Inside the lower handle of locking pliers, a link joins the handle to a toggle link. Take its 3.88 mm pivot in the handle as datum, x rearward and y toward the other handle. A 3.88 mm pin at (11.9, 5.2) carries the toggle link, 3.2 mm thick, which swings 54 degrees and must find a stop in this part at both ends. Its stops are bevelled to a land 1 mm wide, which comes down to y = -2.9. The handle is 7.0 mm wide inside, narrowing from about 3 mm in front of the pivot, and its floor supports this link at (29.6, -4.3). When the handle has turned 6.5 degrees away, two flanges on it, curled to an inner radius of 2.7 mm, must catch the link's tail 38.8 mm back. With the handle shut, the crown of their inner face passes through (39.0, 3.8) and falls 9 degrees to the rear. Up to 5,700 N passes between the two pins. Make it for 300,000 tools a year, lightly oiled.

Both sides of the toggle link need support and its stops need a floor, so a U does everything in one piece. It is wrapped from 1.3 mm C45 strip round a mandrel, with the single bend across the grain and a 2 mm inner radius, about 1.5 thicknesses. That makes it 4.0 mm wide inside, 0.4 mm clear of the toggle link on each side, and 6.6 mm outside, 0.2 mm clear of each handle wall, but only about 0.06 mm at its front end, where the handle starts to narrow.

The pins bear at 5,700 / (2 × 1.3 × 3.88), about 565 MPa, so the link is hardened through to 48 HRC. The load presses toward the steel between the holes, which is why 1.2 mm in front of the first hole is enough.

The walls stand high as ears round the rear pin and then fall to a tail only 2.3 mm high. That gives the handle its 6.5 degrees before the flanges meet the tail's two edges. The holes are sized in line after bending, and the link is nickel plated.

CAD program (CadQuery, mm):

```python
"""Compound link. Its origin is the pivot in the handle; C and D are places in the whole tool, and only their difference counts."""

import math

import cadquery as cq

C = cq.Vector(4.5, -18.1)  # compound link in lower handle
D = cq.Vector(16.4, -12.9)  # toggle link in compound link
RELEASE_SWING = 6.5
HOLE = 4
FLANGE_SLOPE = -9
LINK_SHEET, LINK_RADIUS, LINK_BOTTOM, LINK_FRONT, LINK_TAIL, TAIL_RISE = 1.3, 2, -4.3, -3.2, cq.Vector(38.8, -2), 4
LINK_HALF = LINK_RADIUS + LINK_SHEET
TAIL_ANGLE = math.radians(FLANGE_SLOPE - RELEASE_SWING + TAIL_RISE)
TAIL_ROOT = LINK_TAIL - cq.Vector(6 * math.cos(TAIL_ANGLE), 6 * math.sin(TAIL_ANGLE))
LINK_WALL = [(LINK_FRONT, 2.7, 3), (13.4, 10.5, 3.9), (20, 4.3, 8), (TAIL_ROOT.x, TAIL_ROOT.y, 8), (LINK_TAIL.x, LINK_TAIL.y, 0)]


def outline(corners):
    body = cq.Workplane("XY", origin=(0, 0, -10)).polyline([c[:2] for c in corners]).close().extrude(20)
    for x, y, radius in corners:
        if radius:
            body = body.edges("|Z").edges(cq.selectors.NearestToPointSelector((x, y, 0))).fillet(radius)
    return body


link = (
    cq.Workplane("YZ", origin=(LINK_FRONT, LINK_BOTTOM + LINK_HALF + 10, 0))
    .slot2D(20 + 2 * LINK_HALF, 2 * LINK_HALF)
    .slot2D(20 + 2 * LINK_RADIUS, 2 * LINK_RADIUS)
    .extrude(LINK_TAIL.x - LINK_FRONT)
)
link = link.intersect(outline([*LINK_WALL, (LINK_TAIL.x, LINK_BOTTOM - 1, 0), (LINK_FRONT, LINK_BOTTOM - 1, 0)]))
holes = (
    cq.Workplane("XY", origin=(0, 0, -10))
    .pushPoints([(0, 0), (D - C).toTuple()[:2]])
    .circle(HOLE / 2)
    .extrude(20)
)
link = link.cut(holes)

result = link
```
